Fingers tighten this part to clamp a cover onto a cable channel, with 0.3 to 0.8 N·m and no tool. It bears on a flat plastic fork, the datum, across a slot 6.8 mm wide, and holds a standard M6 steel nut, 9.78 to 10 mm across flats and up to 5.2 mm high. A steel stud comes up through the slot. Its 6.5 mm shoulder ends up to 1.3 mm above the datum, its M6 thread starts at 2.2 to 2.8 mm, and its tip, which must stay visible, is at 12.7 to 13.3 mm. The stud pulls with up to 410 N. Turning the part must first carry the loose stud round a quarter turn, and a loosened one must not spin off. There is room for 14 mm round the axis and 16 mm out from the fork. It works indoors, in dry or humid air, to flame class V-0. The yearly need is 80,000.

Six slightly hollow flanks, 24 mm over the corners and 10 mm high, give fingers a hold within the 14 mm radius. A 14 mm collar lifts the grip 3.5 mm off the fork. The material is flame-retardant PA6, injection moulded; six pockets open towards the collar keep the grip's walls near 1.5 to 2 mm.

The nut goes in from the outer side, so the stud pulls it onto a 3.5 mm floor instead of out of its seat. The floor sees about 16 MPa (410 N on 26 mm², as the nut's chamfered face bears only from the 6.8 mm bore out to 8.9 mm), less than half of the 40 MPa or so at which damp PA6 yields. The seat is 10 mm across flats, with a tapered rib on each flat, 9.5 mm across at the floor. Even a 9.78 mm nut crushes them and stays tight when the nylon swells. A round recess above the nut leaves the stud's tip in view.

The 6.8 mm bore clears the shoulder. Just under the nut, six small ribs, 5.6 mm across, drag on the thread: they carry the stud round and keep a loose knob from spinning off.

CAD program (CadQuery, mm):

```python
"""Knob. The collar bears on z = 0."""

import math

import cadquery as cq

DRAFT, LEAST_DRAFT = 1, 0.5
LOBES, GRIP_R, GRIP_H, FLUTE, LOBE_R, GRIP_EDGE_R = 6, 12.5, 10, 0.5, 2, 0.6
COLLAR_D, COLLAR_H, RECESS_D = 14, 3.5, 11.8
KNOB_H = COLLAR_H + GRIP_H
KNOB_WALL, KNOB_RIB, HUB_D, POCKETS_AF = 2, 1.2, 14.5, 17.5  # coring
POCKET_R, POCKET_FLOOR_R = 0.6, 0.5
BORE_D, NUT_FLOOR, NUT_ANGLE, SEAT_AF = 6.8, 3.5, 30, 10  # where the nut is pressed in
CRUSH_AF, CRUSH_R, CRUSH_DRAFT = 9.5, 0.5, 2  # ribs on the seat's flats
DRAG_D, DRAG_R, DRAG_H, DRAG_DRAFT = 5.6, 0.4, 1.5, 2  # ribs in the bore
NUT_H = 5.2
NUT_PLACE = cq.Plane.XY(origin=(0, 0, NUT_FLOOR)).rotated((0, 0, NUT_ANGLE))


def polar(radius, angle):
    return (radius * math.cos(math.radians(angle)), radius * math.sin(math.radians(angle)))


underside = cq.Plane.XY(origin=(0, 0, COLLAR_H))
pitch = 360 / LOBES

# Grip with six hollow flanks
grip = cq.Sketch()
flank_r = GRIP_R * math.cos(math.pi / LOBES) - FLUTE
for i in range(LOBES):
    grip = grip.arc(
        polar(GRIP_R, i * pitch),
        polar(flank_r, (i + 0.5) * pitch),
        polar(GRIP_R, (i + 1) * pitch),
    )
grip = grip.assemble().vertices().fillet(LOBE_R).reset()
knob = (
    cq.Workplane(underside)
    .placeSketch(grip)
    .extrude(GRIP_H, taper=DRAFT)
    .faces(">Z")
    .edges()
    .fillet(GRIP_EDGE_R)
)

# A pocket under each lobe, between hub, ribs and wall
turns = [cq.Location((0, 0, 0), (0, 0, 1), (i + 0.5) * pitch) for i in range(LOBES)]
pocket_profile = (
    cq.Sketch()
    .polygon([polar(POCKETS_AF / 2 / math.cos(math.pi / LOBES), i * pitch) for i in range(LOBES)]
             + [polar(POCKETS_AF / 2 / math.cos(math.pi / LOBES), 0)])
    .push([turn * cq.Location((COLLAR_D / 2, 0, 0)) for turn in turns])
    .rect(COLLAR_D / 2, KNOB_RIB, mode="s")
    .reset()
    .push(turns[:1])
    .circle(HUB_D / 2, mode="s")
    .reset()
    .vertices()
    .fillet(POCKET_R)
    .reset()
)
pockets = (
    cq.Workplane("XY", origin=(0, 0, KNOB_H - KNOB_WALL))
    .placeSketch(pocket_profile)
    .extrude(KNOB_WALL - GRIP_H, taper=-LEAST_DRAFT)
    .faces(">Z")
    .edges()
    .fillet(POCKET_FLOOR_R)
)
knob = knob.cut(pockets)

# Collar and bore
collar = cq.Workplane(underside).circle(COLLAR_D / 2).extrude(-COLLAR_H, taper=DRAFT)
bore = cq.Workplane(NUT_PLACE).circle(BORE_D / 2).extrude(-NUT_FLOOR, taper=-DRAFT)
knob = knob.union(collar).cut(bore)

# Six ribs drag on the thread: they turn the bolt until it locks, and keep a loose knob from spinning off
drag_ribs = (
    cq.Workplane(NUT_PLACE)
    .polarArray(DRAG_D / 2 + DRAG_R, 0, 360, LOBES)
    .circle(DRAG_R)
    .extrude(-DRAG_H, taper=DRAG_DRAFT)
)
knob = knob.union(drag_ribs)

# The nut is pressed in through the recess; the stud draws it onto the floor of its seat
recess = (
    cq.Workplane("XY", origin=(0, 0, NUT_FLOOR + NUT_H))
    .circle(RECESS_D / 2)
    .extrude(GRIP_H, taper=-DRAFT)
)
seat = cq.Workplane(NUT_PLACE).polygon(6, SEAT_AF / math.cos(math.pi / 6)).extrude(NUT_H)
knob = knob.cut(recess).cut(seat)

# It crushes a tapered rib on each flat, so that any nut of the standard sits tight
crush_ribs = (
    cq.Workplane(NUT_PLACE)
    .polarArray(CRUSH_AF / 2 + CRUSH_R, 30, 360, 6)
    .circle(CRUSH_R)
    .extrude(NUT_H, taper=CRUSH_DRAFT)
)
knob = knob.union(crush_ribs)

result = knob
```
